In a drumming toy, six pegs on this wheel lift the left stick and let it drop as the wheel turns at 34 rpm. It is pushed by hand on a steel hexagon shaft, 2.5 mm across flats, that ends 18.5 mm from the gearbox's middle; from the same middle, the gearbox reaches out to 13.1 mm, the pegs' stems must start at 24.5 mm, and the stick's tail sweeps from 25.7 mm outward, to within 11.6 mm of the shaft's axis. The pegs stand on a 12 mm radius, have ribbed ends 3.5 mm long, 2.86 mm in diameter and 3.1 mm across the ribs, and are changed by children to alter the rhythm. They must trail the pegs of the right wheel, which line up with the shaft's corners, by 14°; the stalled drive gives 12 mN m, and 100,000 wheels are made a year.

Stalled, one peg sees 12 mN m / 12 mm = 1 N, so repeated peg changes wear this part more than the drumming does. Tough ABS, injection moulded and parted in the web, suits it.

Each peg has a 5.6 mm boss on a 1.2 mm web, with 1.35 mm of wall round a parallel socket, so the peg's ribs grip evenly. The bosses end at 24.5 mm and clear the stick's tail by 1.2 mm.

The hub is 6.4 mm across. Its hexagon socket carries torque on the flats, and three fine crush ribs hold it on the shaft. The shaft bottoms on the socket's floor, which sets the wheel's place without a gauge.

The socket is turned 14° against the pegs. Hexagon and pegs both repeat every 60°, so the child gets the right lag in any of the six positions.

A 31.6 mm rim stiffens the web. The wheel also carries a split crank pin, three arc ribs and three windows.

The model, in CadQuery:

```python
"""Peg wheel. The left wheel, in one piece."""

from math import cos, radians, sin, tan
import cadquery as cq

DRAFT = 0.8
CRUSH = 0.2  # push fits grip by crush ribs, this much too large on the diameter
FINE_RIB_D = 0.3
SEAT = 3.0  # long sockets are parallel for this length and drafted beyond it
WHEEL_LAG = 14  # the left pegs follow the right ones
BOX_OUT = 12.5
AXLE_AF = 2.5
AXLE_L = 37.0
LEFT_WHEEL_D = 31.6
HUB_D = 6.4
HUB_X = BOX_OUT + 0.7
WEB_X = (20.0, 21.2)
RIM_X = (18.6, 25.0)
PEGS, PEG_CIRCLE, BOSS_D, BOSS_X = 6, 12.0, 5.6, 24.5
PEG_SEAT = 3.5
PEG_PIN_D = 2.9  # the peg's ribbed end lies within the outline of its stem
DOG_R = (12.6, 13.6)
DOG_ANGLES = (30, 150, 270)


def polar(r, angle):
    return r * cos(radians(angle)), r * sin(radians(angle))


def disc(at, d, start, end, draft=DRAFT):
    """A round bar along X, d wide at its start. It narrows by the draft."""
    length = abs(end - start)
    base = cq.Vector(start, *at)
    way = cq.Vector(1 if end > start else -1, 0, 0)
    if draft:
        return cq.Solid.makeCone(d / 2, d / 2 - length * tan(radians(draft)), length, base, way)
    return cq.Solid.makeCylinder(d / 2, length, base, way)


def shaft_socket(turn, ribs, rib_d, start, end):
    """Takes the 2.5 mm hexagon bar: the flats carry the torque, and crush ribs on them hold it."""
    plane = cq.Workplane("YZ", origin=(start, 0, 0))
    crush_ribs = (
        plane.polarArray((AXLE_AF - CRUSH + rib_d) / 2, 30, 360, ribs)
        .circle(rib_d / 2)
        .extrude(end - start)
    )
    return (
        plane.polygon(6, (AXLE_AF + 0.06) / cos(radians(30)))
        .extrude(end - start)
        .cut(crush_ribs)
        .rotate((0, 0, 0), (1, 0, 0), turn)
    )


def socket(body, at, d, start, end, knee, lead=0.2):
    """A parallel hole with a lead-in at its start, drafted from the knee on."""
    return (
        body.cut(disc(at, d, start, knee, 0))
        .cut(disc(at, d, knee, end))
        .cut(disc(at, d + 2 * lead, start, start - lead, 45))
    )


def wheel_hub(body, turn):
    """Hub with its hexagon socket, on whose floor the shaft bottoms, six peg bosses and the split crank pin."""
    centre = (0, 0)
    body = (
        body.union(disc(centre, HUB_D, WEB_X[0] - 1.3, HUB_X))
        .union(disc(centre, HUB_D, WEB_X[0] - 1.3, WEB_X[1] + 0.6, 0))
        .cut(disc(centre, 4.3, WEB_X[1] + 1, AXLE_L / 2 + 1, 0))
        .cut(disc(centre, 1.6, AXLE_L / 2, WEB_X[1], 0))
        .cut(shaft_socket(turn, 3, FINE_RIB_D, HUB_X, AXLE_L / 2))
        .cut(disc(centre, AXLE_AF + 0.8, HUB_X, HUB_X + 0.7, 45))
    )
    for k in range(PEGS):
        at = polar(PEG_CIRCLE, 360 * k / PEGS)
        body = body.union(disc(at, BOSS_D, WEB_X[1] - 0.2, BOSS_X))
        body = socket(body, at, PEG_PIN_D, BOSS_X, BOSS_X - PEG_SEAT, knee=BOSS_X - SEAT)
    crank = polar(6.0, 7)
    tip = RIM_X[1] + 2
    slot = (
        cq.Workplane(cq.Plane((tip, crank[0] - 1.5, crank[1]), (0, 1, 0), (-1, 0, 0)))
        .rect(3, 1.1)
        .extrude(tip - (WEB_X[1] + 1), taper=DRAFT)
    )
    return (
        body.union(disc(crank, 4.3, WEB_X[1] - 0.2, tip))
        .cut(disc(crank, 2.3, tip, WEB_X[1]))
        .cut(slot)
    )


def wheel_window(angle, start, end):
    r0, r1 = DOG_R[0] - 1.7, DOG_R[1] + 0.08
    a0, a1 = angle - 9.5, angle + 9.5
    return (
        cq.Workplane("YZ", origin=(start, 0, 0))
        .moveTo(*polar(r0, a0))
        .lineTo(*polar(r1, a0))
        .threePointArc(polar(r1, angle), polar(r1, a1))
        .lineTo(*polar(r0, a1))
        .threePointArc(polar(r0, angle), polar(r0, a0))
        .close()
        .extrude(end - start)
    )


def curved_rib(r0, r1, a0, a1, start, end):
    """A piece of a ring, drafted on all its sides."""
    slope = (end - start) * tan(radians(DRAFT))
    ring = (
        cq.Workplane("XY")
        .polyline([(start, r0), (end, r0 + slope), (end, r1 - slope), (start, r1)])
        .close()
        .revolve(360, (0, 0, 0), (1, 0, 0))
    )
    wedge = (
        cq.Workplane("YZ", origin=(start, 0, 0))
        .polyline([(0, 0), polar(1.5 * r1, a0), polar(1.5 * r1, a1)])
        .close()
        .extrude(end - start, taper=DRAFT)
    )
    return ring.intersect(wedge)


r, (x0, x1) = LEFT_WHEEL_D / 2, WEB_X
section = [
    (x0, 0),
    (x0, r - 1.5),
    (RIM_X[0], r - 1.4),
    (RIM_X[0], r - 0.05),
    (x0 + 0.6, r),
    (BOSS_X - 0.3, r - 0.1),
    (BOSS_X - 0.3, r - 1.4),
    (x1, r - 1.5),
    (x1, 0),
]
profile = (
    cq.Sketch()
    .polygon(section + section[:1])
    .vertices(cq.selectors.NearestToPointSelector((RIM_X[0], r - 0.05, 0)))
    .fillet(0.8)
    .reset()
    .vertices(cq.selectors.NearestToPointSelector((BOSS_X - 0.3, r - 0.1, 0)))
    .fillet(0.6)
    .reset()
)
wheel = cq.Workplane("XY").placeSketch(profile).revolve(360, (0, 0, 0), (1, 0, 0))
wheel = wheel_hub(wheel, -WHEEL_LAG)
for angle in DOG_ANGLES:
    wheel = wheel.cut(wheel_window(angle, x0 - 1, x1 + 1))
for angle in (90, 210, 330):
    wheel = wheel.union(curved_rib(6.9, 8.0, angle - 28, angle + 14, x1 - 0.2, RIM_X[1] + 0.6))

result = wheel
```
